Needed: the outer shell of a female XLR plug that forms the head of a pocket transmitter, 50,000 a year. Distances run back from the mating face and out from the axis.

- Mixer's shell: 16 mm bore, keyway at 45 degrees, rim about 13 mm back. Our nose is 15.8 mm by the standard.
- Socket insert, from behind: 12.7 mm round, with a flat 5.7 mm from the axis.
- Latch lever: 3.2 mm wide, on 1.6 x 5.2 mm trunnions 1.9 mm back and 4.9 mm out. Its hook emerges between 4.7 and 10.5 mm back. A tug presses the trunnions forward with 100 N.
- Ground spring: open band of 14.8 mm bore, 14.7 mm back, with fingers reaching to 9.7 mm; it mustn't turn.
- Release button: 10.7 x 9.7 mm, centred 22 mm back; swings 3.2 mm inward and slightly backward.
- Collar: joint 19.8 mm back, 30 x 28 mm; its deck lies 25.5 mm back, with M1.6 screws at ±9.7, ±7.2.
- Sideways knock: 50 N, 93 mm back.

The shell has to ground, screen and take both loads, in a shape with openings on several sides. Zinc die casting gives that at this volume: a split die forms groove, window and scoop, and two slides form the face and the inside. Threads are tapped later, and nickel plating finishes it.

The tug ends on a lug 1 mm thick over the trunnions. They press 0.9 mm from its root across 5.2 mm, so 100 x 0.9 / 0.87 = 104 MPa, about half of zinc's yield.

The sides of the scoop's rim taper to about 0.3 mm at the skin, but take neither load. Of the walls that do, the spring's groove leaves the thinnest, about 0.75 mm. The knock bends the nose over 80 mm. Beside the hook's window, where the section modulus is about 90 mm³, that gives 50 x 80 / 90 = 44 MPa. A small land stands between the band's ends and stops it turning.

The hook's window is 3.8 mm wide. The button's opening leaves at least 0.2 mm all round and is 0.8 mm longer at the rear, for the swing. Four bosses run down to the collar's deck, and a 1 mm lip locates the joint.

CAD program (CadQuery, mm):

```python
"""Nose shell. The mating face lies at z = 98.3 and z runs forward, so "below" is further back.
The latch faces -y, and a "front" size is a distance from the axis toward -y."""

from math import cos, pi, radians, sin, tan
import cadquery as cq

SEAM_Z = 78.5
NECK_Z = 83.5
TOP_Z = 98.3
HALF_W, TAPER, BELLY = 15, 0.011, 0.00026  # half width at the seam, and how it falls away below
HALF_D, DEPTH_DRAFT = 14, 1
FULL = 4.5  # exponent of the rounded-square section
GAP = 0.1
FIT = 0.05
DRAFT = 0.8
GATE_ROOM = 0.5
NOSE_D, KEY_ANGLE, KEY_R, KEY_PROUD = 15.8, 45, 1.1, 0.5
GROOVE_R, GROOVE_TOP = 7.4, 88.7
LAND_X, LAND_R, LAND_H = 3, 7.6, 1.5
WINDOW_W, WINDOW_TOP, WINDOW_LOW, WINDOW_R = 3.8, 93.8, 86.4, 0.6
SHOULDER = [(79.3, HALF_W, HALF_D, FULL), (80.5, 13.6, 12.9, 3.6), (81.6, 11.9, 11.5, 2.8), (82.5, 10.5, 10.4, 2.25), (NECK_Z, 9.7, 9.7, 2)]
CEILING_Z, LIP, LIP_H = 82, 1.6, 1
SHOULDER_ROOM = [(77, 12.5, 11.5, FULL), (79, 12.2, 11.2, 4.2), (80.6, 10.4, 10, 3), (CEILING_Z, 8.2, 8.2, 2)]
BORE_R, BORE_FLAT, LUG_FRONT, LUG_Z = 6.45, 5.8, 3.9, 97.3
TONGUE = (8.2, 66.4, 5.4)  # half width at the seam, lowest point and corner radius of the scoop's rim
SCOOP_LEAN, TONGUE_BACK, BARREL_R, BARREL_WALL = 9, 7, 10.7, 1.2
SCOOP = [(15, 8.5, 65.3, 5.8), (12.9, 7.5, 68.1, 4.6), (11.2, 7, 68.5, 4.4), (7.5, 6.6, 69.6, 4)]  # front, then as TONGUE
RELEASE_Z = 76.3
RELEASE_W = 10.5
RELEASE_H = 9.5
RELEASE_FULL = 3.5
RELEASE_KEYSTONE = 0.07
RELEASE_GAP, RELEASE_DROP = 0.3, 0.8  # the opening is longer below, for the button's swing
DECK_Z = 71.6
DECK_T = 1.2
DECK_SCREWS = [(x, y) for x in (-9.7, 9.7) for y in (-7.2, 7.2)]
SCREW_D = 1.6
TAP_DRILL = 1.25
TAP_DEPTH = 4
DRILL_DEPTH = 4.6
BOSS_D = 3.8


def slope(degrees):
    return tan(radians(degrees))


def half_sizes(z, wall=0):
    drop = SEAM_Z - z
    return HALF_W - TAPER * drop - BELLY * drop**2 - wall, HALF_D - slope(DEPTH_DRAFT) * drop - wall


def section(z, a, b, n, keystone=0, count=40):
    """A rounded square at height z: n = 2 is an ellipse."""
    turns = [2 * pi * k / count for k in range(count)]
    reach = [(abs(sin(t)) ** n + abs(cos(t)) ** n) ** (-1 / n) for t in turns]
    points = [cq.Vector(a * r * sin(t) * (1 + keystone * r * cos(t)), b * r * cos(t), z) for r, t in zip(reach, turns)]
    return cq.Wire.assembleEdges([cq.Edge.makeSpline(points, periodic=True, parameters=list(range(count + 1)))])


def lofted(rows):
    return cq.Solid.makeLoft([section(*row) for row in rows])


def skin(low, high):
    return lofted([(z, *half_sizes(z), FULL) for z in (low + (high - low) * k / 3 for k in range(4))])


def half_space(origin, normal):
    """A large block on the side of a plane that its normal points to."""
    return cq.Workplane(cq.Plane(origin, (1, 0, 0), normal)).rect(80, 80).extrude(80)


def drill_point(diameter):
    return diameter / 2 / slope(59)


def tapped_hole():
    return (
        cq.Workplane("XZ")
        .polyline([
            (0, 0),
            (SCREW_D / 2, 0),
            (SCREW_D / 2, TAP_DEPTH),
            (TAP_DRILL / 2, TAP_DEPTH),
            (TAP_DRILL / 2, DRILL_DEPTH),
            (0, DRILL_DEPTH + drill_point(TAP_DRILL)),
        ])
        .close()
        .revolve(360, (0, 0, 0), (0, 1, 0))
    )


def u_outline(half, low, radius, top=88):
    side = lambda z: half + slope(SCOOP_LEAN) * (z - SEAM_Z)
    corners = [(-side(low), low), (side(low), low), (side(top), top), (-side(top), top), (-side(low), low)]
    return cq.Sketch().polygon(corners).vertices("<Y").fillet(radius)


def release_form(height, grow, draft, drop=0):
    """The release button's outline, wider at its top, drawn out along z; drop lengthens it downward."""
    rows = [(z, RELEASE_W / 2 + grow - z * slope(draft), (RELEASE_H + drop) / 2 + grow - z * slope(draft), RELEASE_FULL, RELEASE_KEYSTONE) for z in (0, height)]
    return lofted(rows).moved(cq.Location((0, -drop / 2, 0)))


def bore(low):
    """The nose's bore, whose flat keys the insert and stops the lever."""
    return (
        cq.Workplane("XY", origin=(0, 0, low))
        .circle(BORE_R + slope(DRAFT) * (TOP_Z - low))
        .workplane(offset=TOP_Z - low)
        .circle(BORE_R)
        .loft()
        .intersect(half_space((0, -BORE_FLAT, TOP_Z), (0, 1, -slope(DRAFT))))
    )


def barrel(wall=0):
    """The floor of the scoop, which carries the neck on downward."""
    place = cq.Plane((0, 0, 64), (0, 1, 0), (0, 0, 1)).location
    return cq.Solid.makeCone(BARREL_R - wall + 1, BARREL_R - wall - 0.1, 20).moved(place)


def tongue_room():
    return (
        cq.Workplane("XZ", origin=(0, -TONGUE_BACK, 0))
        .placeSketch(u_outline(*TONGUE))
        .extrude(30 - TONGUE_BACK)
        .intersect(half_space((0, -TONGUE_BACK, CEILING_Z), (0, -1, slope(2))))
        .cut(barrel(BARREL_WALL))
    )


def bosses(top):
    foot = DECK_Z + DECK_T
    cone = cq.Solid.makeCone(BOSS_D / 2, BOSS_D / 2 + (top - foot) * slope(1), top - foot)
    return cq.Workplane().newObject(
        [cone.moved(cq.Plane((x, y, foot), (x, y, 0), (0, 0, 1)).location) for x, y in DECK_SCREWS]
    )


def nose_tube():
    key = (
        cq.Workplane("XY", origin=(0, 0, NECK_Z))
        .transformed(rotate=(0, 0, KEY_ANGLE - 90))
        .center(NOSE_D / 2 + KEY_PROUD - KEY_R, 0)
        .circle(KEY_R)
        .extrude(TOP_Z - NECK_Z - GAP)
        .faces(">Z")
        .edges()
        .chamfer(0.6)
    )
    # groove for the ground spring
    groove = cq.Workplane("XY", origin=(0, 0, NECK_Z)).circle(NOSE_D).circle(GROOVE_R).extrude(GROOVE_TOP - NECK_Z)
    # a land between the spring's ends keeps it from turning
    land = (
        cq.Workplane("XY", origin=(0, 0, NECK_Z))
        .placeSketch(cq.Sketch().circle(LAND_R).push([(0, -NOSE_D / 2)]).rect(2 * LAND_X, NOSE_D, mode="i"))
        .extrude(LAND_H)
    )
    return (
        cq.Workplane("XY", origin=(0, 0, NECK_Z))
        .circle(NOSE_D / 2)
        .extrude(TOP_Z - NECK_Z)
        .faces(">Z")
        .edges()
        .fillet(0.5)
        .union(key)
        .cut(groove)
        .union(land)
    )


def nose_casting():
    rim_z = SHOULDER[0][0]
    scoop = (
        cq.Workplane("XZ")
        .placeSketch(*[u_outline(*u).moved(cq.Location((0, 0, front))) for front, *u in SCOOP])
        .loft(ruled=True)
        .cut(barrel())
    )
    tongue = cq.Workplane(obj=skin(65, SEAM_Z)).intersect(tongue_room())
    room = cq.Workplane(obj=lofted(SHOULDER_ROOM)).cut(tongue_room()).cut(bosses(CEILING_Z + 1))

    rim = cq.Solid.extrudeLinear(section(*SHOULDER[0]), [], cq.Vector(0, 0, SEAM_Z - rim_z))
    lip = cq.Solid.extrudeLinear(section(SEAM_Z, *half_sizes(SEAM_Z, LIP), FULL), [], cq.Vector(0, 0, -LIP_H))

    # clears the insert's gate
    gate_y = BORE_R + GAP + GATE_ROOM
    gate = cq.Workplane("XY", origin=(0, gate_y / 2, CEILING_Z - 0.2)).rect(3, gate_y).extrude(1, taper=2)

    # lug over the lever's pivot
    lug = (
        cq.Workplane("XY", origin=(0, 0, LUG_Z))
        .placeSketch(cq.Sketch().circle(BORE_R + 0.5).push([(0, NOSE_D / 2 - LUG_FRONT)]).rect(NOSE_D, NOSE_D, mode="s"))
        .extrude(TOP_Z - LUG_Z)
    )

    nose = (
        cq.Workplane(obj=lofted(SHOULDER))
        .union(rim)
        .union(lip)
        .cut(room)
        .union(tongue)
        .union(nose_tube())
        .union(bosses(SEAM_Z))
        .cut(bore(CEILING_Z - 1))
        .cut(gate)
        .union(lug)
        .cut(scoop)
    )
    for opening in nose_openings():
        nose = nose.cut(opening)

    # the corners where the window meets the top of the groove
    corners = cq.selectors.BoxSelector(
        (-0.6 * WINDOW_W, -NOSE_D / 2, GROOVE_TOP - FIT),
        (0.6 * WINDOW_W, -NOSE_D / 2 + 1, GROOVE_TOP + FIT),
    )
    return nose.edges(corners).fillet(WINDOW_R)


def nose_openings():
    window = (
        cq.Workplane("XZ", origin=(0, -5, (WINDOW_TOP + WINDOW_LOW) / 2))
        .placeSketch(cq.Sketch().rect(WINDOW_W, WINDOW_TOP - WINDOW_LOW).vertices().fillet(WINDOW_R))
        .extrude(4, taper=-1)
    )
    place = cq.Plane((0, 0.5 - TONGUE_BACK, RELEASE_Z), (1, 0, 0), (0, -1, 0)).location
    release = cq.Workplane(obj=release_form(7, RELEASE_GAP, -1, RELEASE_DROP).moved(place))
    return window, release


nose = nose_casting()
for x, y in DECK_SCREWS:
    nose = nose.cut(tapped_hole().translate((x, y, DECK_Z + DECK_T)))

result = nose
```
